- Guides a 70 mm hard-chromed column, 70.04 mm over the chrome, that slides 1,200 mm up and down at 0.3 m/s. One bush sits in each end of a steel sleeve.
- Sleeve: 82 mm bore, 309 mm long. Datum for each bush: its own end face of the sleeve.
- Inside the sleeve, a key slot starts 84 mm from the lower end and a grease hole 77 mm from the upper end; neither may be covered.
- The lower bush's outer end stands in a 100 mm hole in the carriage plate.
- A rubber wiper ring, 79.8 mm outside and 5 mm thick, must sit at the outer mouth.
- Side load: 1.4 kN on each bush if one lift cylinder sticks.
- At the bottom of the stroke a 98 mm collar lands on the upper bush with 3 kN.
- Wood dust; greased by hand. 120 a year.

A slow, greased slide against chrome in dust suits phosphor bronze. The bush is turned from tube, with seat and bore cut in one chucking so that they are concentric and the two bushes line up in the sleeve.

It is 68 mm long: an 8 mm flange and 60 mm in the sleeve, clear of key slot and grease hole. About 62 mm bears on the column, so 1.4 kN gives 1,400 / (70 x 62) = 0.32 MPa, which is light.

The seat is 82.09 mm, a 0.09 mm press fit, with a tapered lead. Pressing closes the bore by about 0.07 mm, so I turn it to 70.2 mm and roughly 0.1 mm of play is left.

The 98 mm flange stops the bush from being driven in. It matches the landing collar and fits the carriage's 100 mm hole. An 80 mm recess, 5 mm deep, takes the wiper flush, so the collar lands on bronze. The wiper is 0.2 mm smaller than the recess and the column drags on it, so it is glued in.

CAD program (build123d, mm):

```python
"""Guide bush. z = 0 is the flange's outer face, and z runs into the sleeve, whose end face lies at z = 8."""

from build123d import *

SLEEVE_BORE = 82
BUSH_L, BUSH_FLANGE, BUSH_PRESS, WIPER = 68, (98, 8), 0.09, (80, 5)
COLUMN_D = 70
BUSH_BORE = COLUMN_D + 0.2


def outline(points, plane=Plane.XY):
    with BuildSketch(plane) as sketch:
        with BuildLine():
            Polyline(*points, close=True)
        make_face()
    return sketch.sketch


def turned(profile, mode=Mode.ADD):
    """Revolves a list of (diameter, z) about z."""
    revolve(outline([(d / 2, z) for d, z in profile], Plane.XZ), Axis.Z, mode=mode)


(flange, t), (wiper, deep), outside = BUSH_FLANGE, WIPER, SLEEVE_BORE + BUSH_PRESS
with BuildPart() as bush:
    turned([(wiper + 1, 0), (flange - 1, 0), (flange, 0.5), (flange, t), (outside, t), (outside, BUSH_L - 2), (outside - 1.5, BUSH_L),
            (BUSH_BORE + 2, BUSH_L), (BUSH_BORE, BUSH_L - 1), (BUSH_BORE, deep), (wiper, deep), (wiper, 0.5)])

result = bush.part
```
